Two drop sensors look ahead of a robot for stairs; each needs a mount, so 1,200 a year. Distances run outward from the robot's axis along the sensor's own radius, heights from the deck's top face.

The deck has two M4 threads at 177 mm, 9 mm to either side of the radius. The sensor has an M12 neck with a 14 mm head below and a 15 mm nut above. Its seat must be 206 mm out and 16 mm up, with the beam leaning 40 degrees outward from straight down. The deck is notched 20 mm wide from 208 mm outward to let the beam through. A cover's inner wall stands about 224 mm out.

The sensor weighs only 18 g, but the angle must survive a technician's hand on the cable. Indoors, now and then damp with disinfectant.

The angle decides whether the robot sees the floor in time, so I want it fixed by the part and not set by hand. A single 40 degree bend in 2 mm DC01 does that. The blank is laser-cut, tumbled and bent, and only then zinc-plated against the damp, since the bend would crack the zinc.

The foot lies flat on the deck with two holes of 4.5 mm, 18 mm apart, so the bracket cannot swing about one screw. The arm rises from a bend at 187 mm, and the sensor's hole sits 25 mm along it, which puts the seat at 206 mm out and 16 mm up. The hole is 12.4 mm for the M12 neck.

A width of 30 mm carries the two screws and leaves almost 9 mm of metal beside the sensor's hole. The arm ends 11 mm past the hole's centre, just enough for the nut to bear on, and stays inside the cover.

The model, in FreeCAD:

```python
"""Sensor bracket: x runs outward from the robot's axis along the sensor's radius, z up from the floor; the deck's top face lies at z = 265."""

import math
import FreeCAD as App
import Part
from FreeCAD import Vector

CLEAR = {3: 3.4, 4: 4.5, 5: 5.5, 6: 6.6, 12: 12.4, 22: 22.4}


def polar(r, angle, across=0):
    c, s = math.cos(math.radians(angle)), math.sin(math.radians(angle))
    return (r * c - across * s, r * s + across * c)


PLATE_T = 4
MID_DECK_Z = 261
ON_MID = MID_DECK_Z + PLATE_T
BRACKET_T = 2
DROP_BEND_U = 187
DROP_BEND = 40
DROP_ARM = 25
DROP_FEET = [(177, 9), (177, -9)]
WIDTH = 30


def on_arm(along, across=0):
    """A point on the raised arm, measured from the bend's outer corner."""
    u, z = polar(along, DROP_BEND, across)
    return Vector(DROP_BEND_U + u, 0, ON_MID + z)


def bend_points(radius):
    """Start, middle and end of the bend's arc at the given radius."""
    outer = 2 * BRACKET_T
    x = DROP_BEND_U - outer * math.tan(math.radians(DROP_BEND / 2))
    points = []
    for angle in (0, DROP_BEND / 2, DROP_BEND):
        u, z = polar(radius, angle - 90)
        points.append(Vector(x + u, 0, ON_MID + outer + z))
    return points


def rod(d, start, way, length):
    return Part.makeCylinder(d / 2, length, start, way)


UP = Vector(0, 0, 1)

low = Vector(DROP_BEND_U - 18, 0, ON_MID)
high = low + UP * BRACKET_T
tip = on_arm(DROP_ARM + 11)
tip_in = on_arm(DROP_ARM + 11, BRACKET_T)
outside = bend_points(2 * BRACKET_T)
inside = bend_points(BRACKET_T)

section = Part.Wire([
    Part.makeLine(low, outside[0]),
    Part.Arc(*outside).toShape(),
    Part.makeLine(outside[2], tip),
    Part.makeLine(tip, tip_in),
    Part.makeLine(tip_in, inside[2]),
    Part.Arc(*inside[::-1]).toShape(),
    Part.makeLine(inside[0], high),
    Part.makeLine(high, low),
])
section.translate(Vector(0, -WIDTH / 2, 0))
p = Part.Face(section).extrude(Vector(0, WIDTH, 0))

holes = [rod(CLEAR[4], Vector(x, y, ON_MID), UP, BRACKET_T) for x, y in DROP_FEET]
seat = on_arm(DROP_ARM)
holes.append(rod(CLEAR[12], seat, on_arm(DROP_ARM, BRACKET_T) - seat, BRACKET_T))

result = p.cut(holes).removeSplitter()
Part.show(result)
```
